- Core of the electromagnet that shakes a screw feeder's rail.
- Datum: the plane of the pole faces, on the magnet's centreline.
- Armature: a flat steel bar, 48 mm wide, 8 mm thick and 21 mm high, 0.8 mm ahead of the datum at rest. It swings about 0.26 mm each way and must never touch.
- Pull: 20 N at the peak, pulsed 78 times a second.
- Coil: on a bought former with an opening of 16.2 x 12.2 mm. The former reaches from 1 to 24 mm behind the datum, and its flanges are 31 mm wide.
- Mounting: two round posts, 8 mm in diameter, stand under the core 20 mm to each side and 28 mm behind the datum. An M3 screw passes down through each.
- Dry indoor air; the coil is varnished in place.
- 400 a year.

The coil needs iron through its middle and a way back round both sides, so the core is an E, 48 mm wide and 32 mm deep, facing the armature.

Its flux pulses 78 times a second, and solid steel would carry eddy currents. So it is 24 sheets of 0.5 mm electrical steel, laser-cut and bonded into a 12 mm stack.

- **Middle leg:** 16 x 12 mm, 0.1 mm clear of the former all round.
- **Windows:** 8 mm wide and 24 mm deep. They take the 31 mm flanges with 0.5 mm at each side, and keep the former 1 mm behind the poles.
- **Outer legs and back:** 8 mm wide, as each carries half the middle leg's flux.

The pole faces total 384 mm². A pull of 20 N needs √(2 x 4π x 10⁻⁷ x 20 / 0.000384) = 0.36 T.

The 3.4 mm screw holes sit in the rear corners over the posts. They leave 4.6 mm of the 8 mm width, where the flux rises to about 0.63 T, still far from saturation.

The model, in CadQuery:

```python
"""Magnet core."""

import cadquery as cq

SIDES = (-1, 1)
CLEAR = {2: 2.4, 3: 3.4, 4: 4.5, 5: 5.5}  # ISO 273 medium
CORE_W = 48
CORE_L = 32
CORE_T = 12
CORE_LEG = 16
CORE_WINDOW = 24
CORE_HOLES = [(s * 20, CORE_L - 4) for s in SIDES]

result = (
    cq.Workplane("XY")
    .box(CORE_W, CORE_L, CORE_T, centered=(True, False, False))
    .cut(
        cq.Workplane("XY")
        .pushPoints([(s * CORE_LEG * 3 / 4, CORE_WINDOW / 2) for s in SIDES])
        .rect(CORE_LEG / 2, CORE_WINDOW)
        .extrude(CORE_T)
    )
    .cut(
        cq.Workplane("XY")
        .pushPoints(CORE_HOLES)
        .circle(CLEAR[3] / 2)
        .extrude(CORE_T)
    )
)
```
